Design the sheave that turns a lifting chain over the top of a mast's cylinder. There are two per machine, 200 a year.

- Chain: leaf chain BL523, 15.4 mm wide over its pins and 15.1 mm deep, its centreline bent to a 60 mm radius.
- Bearing: sealed ball bearing 6205, 52 mm outside, 15 mm wide, centred on the chain. The outer ring turns with the sheave. It is fitted from the outer side.
- Along the axle, from the chain's middle: a fixed block begins 17.5 mm inward, another sheave 18 mm outward. Spacers of 33 mm diameter touch the inner ring on both sides.
- Radial room: 85 mm to the plates in front and behind; 71 mm to the chain's own anchor, 20 mm wide, at the top of the lift.
- Load on the bearing: 6.2 kN at the safe load, 11.8 kN at relief pressure.
- Speed: under 10 turns a minute. Outdoors, greased chain.

The chain rubs and presses on the groove, so I turn the sheave from C45 instead of a plastic. Rim, groove and bearing seat come from one chucking, which keeps the chain running true. Then the other face is cut to width.

The groove's floor is 106 mm in diameter, which puts the chain's centreline at 53 + 15.1 / 2 = 60.5 mm, within 1% of the 60 mm asked. It is 17 mm wide, 0.8 mm clear on each side, between flanges 15 mm deep. The outside is 136 mm, which passes the chain's anchor by 3 mm; the rim can't grow beyond that.

At 26 mm wide the sheave stays 4.5 mm off the block and 5 mm off its neighbour.

The outer ring carries a load that turns relative to it, so it must not creep: the seat is 0.012 mm under size. The bearing goes in from the outside against a shoulder with a 46 mm bore, wide enough for the spacer, and a circlip in a 55 mm groove holds it. At relief pressure the seat sees 11,800 / (52 × 15) = 15 MPa.

The part in FreeCAD (millimetres):

```python
"""Chain sheave."""

import FreeCAD as App
import Part
from FreeCAD import Vector

BEARING_GRIP = 0.012
B6205 = (25, 52, 15)  # ISO 15: bore, outside, width
SHEAVE_R = 60
CHAIN_D = 14  # nominal, sets the groove's floor; the chain itself is 15.1 deep
CHAIN_SHEAVE_W, CHAIN_SHEAVE_D, CHAIN_GROOVE_W = 26, 136, 17
BORE_GROOVE_D, BORE_GROOVE_W = 55, 2.15  # DIN 472, 52 mm bore


def turned(*profile):
    """Revolves a half section of (diameter, z) about Z."""
    points = [Vector(d / 2, 0, z) for d, z in profile]
    face = Part.Face(Part.makePolygon(points + points[:1]))
    return face.revolve(Vector(0, 0, 0), Vector(0, 0, 1), 360)


def make_chain_sheave():
    w, g, tread = CHAIN_SHEAVE_W / 2, CHAIN_GROOVE_W / 2, 2 * SHEAVE_R - CHAIN_D
    seat, deep, lip = B6205[1] - BEARING_GRIP, B6205[2], B6205[2] / 2 + BORE_GROOVE_W
    return turned((seat - 6, -w), (CHAIN_SHEAVE_D - 2, -w), (CHAIN_SHEAVE_D, 1 - w), (CHAIN_SHEAVE_D, -g), (tread, -g), (tread, g), (CHAIN_SHEAVE_D, g),
                  (CHAIN_SHEAVE_D, w - 1), (CHAIN_SHEAVE_D - 2, w), (seat + 2, w), (seat, w - 1), (seat, lip), (BORE_GROOVE_D, lip),
                  (BORE_GROOVE_D, deep / 2), (seat, deep / 2), (seat, -deep / 2), (seat - 6, -deep / 2))


result = make_chain_sheave()
Part.show(result)
```
